Two rods, one on each side of an air cylinder, keep a press carrier square over a 125 mm stroke, 300 times an hour; 600 are needed a year. Each stands on a 7 mm high ring with a 12.2 mm bore, under which lie the carrier's 2.5 mm sheet and a 12 mm pad tapped M12, and it runs in a fixed ball bush of 16 mm bore that spans 197 to 267 mm above the ring at the bottom of the stroke. The rod is put in and tightened from above, through a 20 mm hole in the frame, the bush is slipped over it afterwards, and at the top of the stroke the roof is 394 mm above the ring.

Balls would soon mark a soft rod, so this one is cut from 16 mm shaft that is sold hardened, chromed and ground to g6. Its running face is left as bought, and only the ends are machined.

The full diameter runs for 270 mm. At the bottom of the stroke it still stands 3 mm past the bush's upper end, so every ball has a track. With its tip the rod stands 288 mm above the ring, well below the roof at the top; with the stem it is 310 mm long.

The lower end is turned down, through the hard skin into the soft core, to an M12 stem of 22 mm. Ring, sheet and pad add up to 21.5 mm, so the stem reaches right through the pad's thread. A relief at the shoulder lets the rod seat flat.

At the upper end, a 6 mm cone down to a 13 mm tip leads the bush on without pushing its balls out. Flats of 11 mm on the tip take the spanner, which therefore never touches the running face.

The model, in CadQuery:

```python
"""Guide rod."""

import cadquery as cq

GUIDE_D = 16
GUIDE_L = 288
GUIDE_THREAD, GUIDE_STEM = 12, 22  # turned down into the shaft's soft core
GUIDE_TIP_D, GUIDE_TIP_L, GUIDE_LEAD, GUIDE_FLATS, GUIDE_FLAT_L = 13, 12, 6, 11, 10  # tip and cone that lead the ball bush on
PITCH = {3: 0.5, 4: 0.7, 5: 0.8, 6: 1, 8: 1.25, 10: 1.5, 12: 1.75, 20: 2.5}
RELIEF = {6: (4.4, 2), 8: (6, 2.5), 12: (9.4, 3.5), 20: (16.4, 5), 25: (22.7, 3)}  # groove at a thread's end: diameter, width


def turned(profile):
    """Revolves (radius, z) points about z."""
    return cq.Workplane("XZ").polyline(profile).close().revolve(360, (0, 0, 0), (0, 1, 0))


def spanner_flats(across, z0, z1):
    """The two pads to cut away beside the flats."""
    return (
        cq.Workplane("XY", origin=(0, 0, z0))
        .pushPoints([(-across, 0), (across, 0)])
        .rect(across, 2 * across)
        .extrude(z1 - z0)
    )


def stem(d, long):
    """A threaded stem under z = 0, with a relief at its shoulder."""
    (neck, wide), tip = RELIEF[d], 0.75 * PITCH[d]
    return turned([(0, 0), (0, -long), (d / 2 - tip, -long), (d / 2, tip - long), (d / 2, -wide), (neck / 2, -wide), (neck / 2, 0)])


def guide_tip():
    """(radius, z) from the top: the tip with the flats, and the cone."""
    r = GUIDE_TIP_D / 2
    return [(r - 0.5, GUIDE_L), (r, GUIDE_L - 0.5), (r, GUIDE_L - GUIDE_TIP_L), (GUIDE_D / 2, GUIDE_L - GUIDE_TIP_L - GUIDE_LEAD)]


# linear shaft 16 g6, chromed and ground as sold
rod = (
    turned([(0, GUIDE_L), *guide_tip(), (GUIDE_D / 2, 0), (0, 0)])
    .union(stem(GUIDE_THREAD, GUIDE_STEM))
    .cut(spanner_flats(GUIDE_FLATS, GUIDE_L - GUIDE_FLAT_L, GUIDE_L))
)

result = rod
```
